In a toy car's sprung strut, this body guides a sliding steel rod and bears the upper end of the coil spring. Take the spring's upper end as datum. The spring is 11.2 mm outside and 9.4 mm inside, hangs down from there and pushes up with 7 to 14 N. The rod is 3 mm thick, with a head 4.8 mm across and 1.2 mm high. Fully extended, the underside of the head rests 16.5 mm below the datum and holds 7 N; the rod then slides up 11.7 mm. The spring's lower seat carries a spigot that rises to 20.8 mm below the datum. From above, a cap with a plug 5.44 mm across is glued in; its shoulder sits 4.5 mm above the datum and the plug reaches 0.5 mm below it. There is no lubrication. Yearly need: 400,000.

The rod has to slide straight without a separate bush. The tube's floor is therefore 4 mm thick, and its 3.2 mm hole guides the rod. The head runs in the bore above as a second guide, and lands on the floor as the extension stop. Under 7 N that contact sees only about 1 MPa, so ABS will do.

The bore is 5.2 mm at the floor and widens to 5.6 near the mouth. The taper frees the mould's core and lets the cap's plug enter with a thin film of glue.

Outside, the tube grows from 8 to 8.5 mm toward the spring seat, which leaves at least 0.45 mm to the coils. A 12.2 mm flange takes the spring's whole end. The two-plate mould parts at this seat, the widest place. The lower end stops 0.3 mm short of the rising spigot.

The model, in FreeCAD:

```python
"""Strut tube. z is its axis and points up; the brief's datum, the spring's upper end, lies at z = 49."""

import FreeCAD as App
import Part
from FreeCAD import Vector

SPRING_SEATS = (7.5, 49)
TUBE_ENDS, TUBE_D, TUBE_BORE, TUBE_FLOOR = (28.5, 53.5), 8, 5.2, 4
ROD_D = 3

low, high = TUBE_ENDS
seat, guide, r = SPRING_SEATS[1], ROD_D / 2 + 0.1, TUBE_BORE / 2
points = [(guide, low), (TUBE_D / 2 - 0.4, low), (TUBE_D / 2, low + 0.4), (TUBE_D / 2 + 0.25, seat), (6.1, seat), (6, high - 0.4), (5.6, high), (r + 0.5, high), (r + 0.2, high - 0.3),
          (r, low + TUBE_FLOOR), (guide + 0.2, low + TUBE_FLOOR), (guide, low + TUBE_FLOOR - 0.2)]
profile = Part.Face(Part.makePolygon([Vector(x, 0, z) for x, z in points + points[:1]]))
barrel = profile.revolve(Vector(0, 0, 0), Vector(0, 0, 1), 360)

result = barrel
Part.show(result)
```
